- Joins a robot's forearm to its swinging hand and houses right-angle bevel gears up to 71 mm across. Datum: wrist centre; x toward the hand, y along the bend axis.
- x = −240: forearm adapter, spigot 145.9, 5 long; sixteen M8 threads on a 175 circle, the first 3.75° from y toward z, and a 6 mm spring pin among them at 15°, standing 6 mm out.
- x = −222: gear cartridge, flange 111.9, body 70 reaching x = −75; four M6 on a 95 circle, at 45° to y.
- y = −50: reducer, pilot 186, 4 long; twelve M8 on a 202 circle, the first 15° from x.
- y = 34 to 108: two cross-shaft bearings, 47 outside. The shaft's gear, 64 across, turns from y = 116.
- y = 101 to 111: the hand's bearing, bore 70. A seal runs on 75 mm at y = 92 to 100.
- The hand swings 127° each way, outside radius 114 below y = 0 and radius 86 from there to y = 89, where its gear case closes in to radius 40. It stops on 6 mm pads at x = −149, 46 along x by 36, outer faces at z = ±56; each has two M5 screws at x = −164, y = ±10.
- Peaks: 3,300 N m about y; 3,900 N m about x, through the neck; 24 kN on the hand's bearing.
- 3,000 yearly.

Two hollow axes cross here, so the body is a tee in ductile iron, cast on a tee-shaped core and bored from three sides.

The neck along x has a 76 mm bore, which clears the 70 mm cartridge. Outside it is about 105 mm across near the barrel. The 3,300 N m peak bends it at roughly 40 MPa, and the 3,900 N m peak twists it at 24 MPa. Both at once count as 57 MPa, far below the yield of any ductile iron. Flats at z = ±50 carry the stop pads and still leave 12 mm of iron over the bore.

The barrel is 220 mm across at the reducer and stays 4 mm inside the hand's sweep. It then narrows quickly to pass the smaller radius. Two of the reducer's screws lie over the neck, so their holes are short and blind and grease can't leak along them.

On the far side a 70 mm spigot carries the hand's bearing outside and one of the cross shaft's bearings inside, with 11.5 mm of iron between. Rings in grooves keep both in place. The spigot is ground for the bearing.

The part in CadQuery (millimetres):

```python
"""Wrist body."""

import math
import cadquery as cq

PITCH = {5: 0.8, 6: 1, 8: 1.25}
CLEARANCE = {8: 9}
DRILL_POINT = 0.18
TIGHT = 0.01
SLIP = 0.04
CLOCKING_PINS = {6: 12}  # ISO 8752: length
THIN_CORD_SEAT = 2.05
BORE_CLIPS = {47: (49.5, 1.75)}  # DIN 472
SPIGOT_RING = (68.2, 73.8, 1.5)  # SW 70, a circlip without lugs: groove, outside, thickness
WRIST_SEAL = (75, 90, 8)
J5_PILOT, J5_SCREW_CIRCLE = 186, 202
STOCK = 3
WRIST_SEAT, WRIST_FLANGE, J5_SEAT = -240, -222, -50
WRIST_NECK = [(0, WRIST_SEAT - STOCK), (98, WRIST_SEAT - STOCK), (98, WRIST_FLANGE + 2, 2), (77, WRIST_FLANGE + 2, 6), (74, -196, 14), (55, -176, 25), (49, 0), (0, 0)]
WRIST_BARREL = [(0, J5_SEAT - STOCK), (110, J5_SEAT - STOCK), (110, -27, 6), (88, -22, 15), (63, 4, 25), (58, 85, 8), (40.5, 86), (40.5, 118), (0, 118)]
WRIST_BORE = [(0, -290), (38, -290), (38, -10), (0, -10)]
WRIST_ROOM = [(0, -100), (42, -100), (42, 26, 8), (18, 27), (18, 160), (0, 160)]
STOP_PAD, STOP_PAD_AT, STOP_PAD_SEAT = (46, 36, 6), (-149, 0), 50

# Planes whose y runs along the axis of a turned shape
ALONG_X, ALONG_Y, ALONG_Z = "YX", "XY", "XZ"


def spun(plane, profile):
    """A profile of (radius, level) or (radius, level, rounding) corners, revolved."""
    outline = cq.Workplane(plane).moveTo(*profile[0])
    for before, here, after in zip(profile, profile[1:], profile[2:] + profile[:1]):
        if len(here) == 2:
            outline = outline.lineTo(*here)
            continue
        p, radius = cq.Vector(*here[:2]), here[2]
        a = (cq.Vector(*before[:2]) - p).normalized()
        b = (cq.Vector(*after[:2]) - p).normalized()
        half = a.getAngle(b) / 2
        start = p + a * (radius / math.tan(half))
        middle = p + (a + b).normalized() * (radius * (1 / math.sin(half) - 1))
        end = p + b * (radius / math.tan(half))
        outline = outline.lineTo(start.x, start.y).threePointArc((middle.x, middle.y), (end.x, end.y))
    return outline.close().revolve(360, (0, 0), (0, 1))


def seat(plane, d, floor, top, boss=0, lead=0):
    """A machined round face or bore; boss is the diameter left standing, lead the chamfer of a fit."""
    r, core = d / 2, boss / 2
    below = top - math.copysign(lead, top - floor)
    mouth = [(r, top), (core, top)]
    if lead:
        mouth = [(r, top), (core - lead, top), (core, below)] if core else [(r, below), (r + lead, top), (0, top)]
    return spun(plane, [(core, floor), (r, floor), *mouth])


def drilled(places, d, depth, pitch=0):
    """Holes along the normal of the places' workplane; tapped if they have a pitch."""
    drill, end, core = d, depth, []
    if pitch:
        drill, end = round(d - pitch + 0.01, 1), depth + 2.5 * pitch
        core = [(drill / 2, depth), (drill / 2, end)]
    hole = spun(ALONG_Z, [(0, -2), (d / 2, -2), (d / 2, depth), *core, (0, end + DRILL_POINT * drill)]).val()
    return places.eachpoint(lambda loc: hole.moved(loc), True)


# Outside: barrel and neck, with a fillet along the seam
wrist = spun(ALONG_Y, WRIST_BARREL).union(spun(ALONG_X, WRIST_NECK)).edges("%BSPLINE").fillet(6)

stop_pad = (
    cq.Workplane("XY", origin=(*STOP_PAD_AT, -70))
    .rect(STOP_PAD[0] + 4, 80)
    .extrude(70 - STOP_PAD_SEAT, taper=3)
)
wrist = wrist.cut(stop_pad).cut(stop_pad.mirror("XY"))

# Grease room
wrist = wrist.cut(spun(ALONG_X, WRIST_BORE).union(spun(ALONG_Y, WRIST_ROOM)))

# Machined faces and bores
for tool in (
    seat(ALONG_X, 204, WRIST_SEAT, WRIST_SEAT - STOCK),  # flange face
    seat(ALONG_X, 146, WRIST_SEAT + 6, WRIST_SEAT, lead=THIN_CORD_SEAT),  # adapter pilot
    seat(ALONG_X, 112, WRIST_FLANGE, WRIST_SEAT + 6, lead=1),  # cartridge pilot
    seat(ALONG_X, 204, WRIST_FLANGE + 4, WRIST_FLANGE, boss=157),  # flange back
    seat(ALONG_Y, 228, J5_SEAT, J5_SEAT - 9),  # reducer face
    seat(ALONG_Y, J5_PILOT, J5_SEAT + 5, J5_SEAT, lead=THIN_CORD_SEAT),  # reducer pilot
    seat(ALONG_Y, 90, 115, 118),  # spigot end
    seat(ALONG_Y, 110, 101, 115, boss=70 + TIGHT, lead=0.5),  # spigot
    seat(ALONG_Y, 110, 87, 101, boss=WRIST_SEAL[0] - SLIP, lead=0.5),  # seal land
    seat(ALONG_Y, 72, 111, 112.6, boss=SPIGOT_RING[0]),  # ring groove
    seat(ALONG_Y, 47, 34, 115, lead=0.5),  # shaft bearings
    seat(ALONG_Y, 44, 25, 34),  # gear hole
    seat(ALONG_Y, BORE_CLIPS[47][0], 108, 109.85),  # clip groove
):
    wrist = wrist.cut(tool)

# Flange screws and pin, cartridge screws
flange = cq.Workplane("YZ", origin=(WRIST_SEAT, 0, 0))
cartridge = cq.Workplane("YZ", origin=(WRIST_FLANGE, 0, 0))
wrist = (
    wrist.cut(drilled(flange.polarArray(175 / 2, 3.75, 360, 16), CLEARANCE[8], 20))
    .cut(drilled(flange.polarArray(87.5, 15, 360, 1), 6, CLOCKING_PINS[6] / 2 + 0.5))
    .cut(drilled(cartridge.polarArray(95 / 2, 45, 360, 4), 6, 13, PITCH[6]))
)

# Reducer screws; two lie over the neck, and their holes end short of its grease room
reducer = cq.Workplane("ZX", origin=(0, J5_SEAT, 0))
wrist = (
    wrist.cut(drilled(reducer.polarArray(J5_SCREW_CIRCLE / 2, 315, 30, 10, fill=False), 8, 29, PITCH[8]))
    .cut(drilled(reducer.polarArray(J5_SCREW_CIRCLE / 2, 255, 30, 2, fill=False), 8, 14, PITCH[8]))
)

# Pad screws
pad = cq.Workplane("XY", origin=(*STOP_PAD_AT, -STOP_PAD_SEAT))
pad_screws = drilled(pad.pushPoints([(-15, -10), (-15, 10)]), 5, 7.5, PITCH[5])
for screw in pad_screws.vals():
    wrist = wrist.cut(cq.Workplane(obj=screw)).cut(cq.Workplane(obj=screw.mirror("XY")))

result = wrist
```
